This ring seals the screw cap of a 20 litre pesticide tank, which is opened at every refill and may be carried tilted, with up to 0.05 bar of liquid behind the seal. Measured from the neck's rim, which is a flat ring 88.6 mm inside and 93 mm outside, the cap's flat ceiling stops 2.1 mm above when screwed home; the cap's bore is 94 mm, and the seal must stay in it when the cap comes off. We need 10,000 a year, for use in dust and spray chemicals.

The cap is closed by hand and the pressure is low, so the seal should be soft. A flat ring of closed-cell foam, 3 mm thick, is squeezed to 2.1 mm, or by 30%, and takes up the unevenness of the neck's rim.

The outside is 95.6 mm. That is 0.8 mm a side more than the cap's bore, which holds the ring in the cap without glue. Foam of this size is die cut to about ±0.8 mm, so the smallest ring is 94.8 mm, still 0.4 mm a side over the bore. With an outside of 94.4 mm, a ring could come out at 93.6 mm, 0.4 mm smaller than the bore, and drop out when the cap comes off. The largest ring, 96.4 mm, has to give 1.2 mm a side, which foam this soft does under the fingers. The bore is 82 mm, which leaves 3.3 mm of foam inside the rim's inner edge. The rim therefore always lands on full foam, even when the cap sits off centre by its thread play.

The ring is die cut from sheet in one stroke. It has no top or bottom, so it can't be fitted the wrong way round.

The model, in FreeCAD:

```python
"""Cap gasket."""

import FreeCAD as App
import Part
from FreeCAD import Vector

GASKET = 3


def ring(bore, d, z0, z1):
    outer = Part.makeCylinder(d / 2, z1 - z0, Vector(0, 0, z0))
    return outer.cut(Part.makeCylinder(bore / 2, z1 - z0, Vector(0, 0, z0)))


GASKET_D = (82, 95.6)  # even the smallest die-cut ring grips the cap's 94 mm bore

result = ring(*GASKET_D, 0, GASKET)
Part.show(result)
```
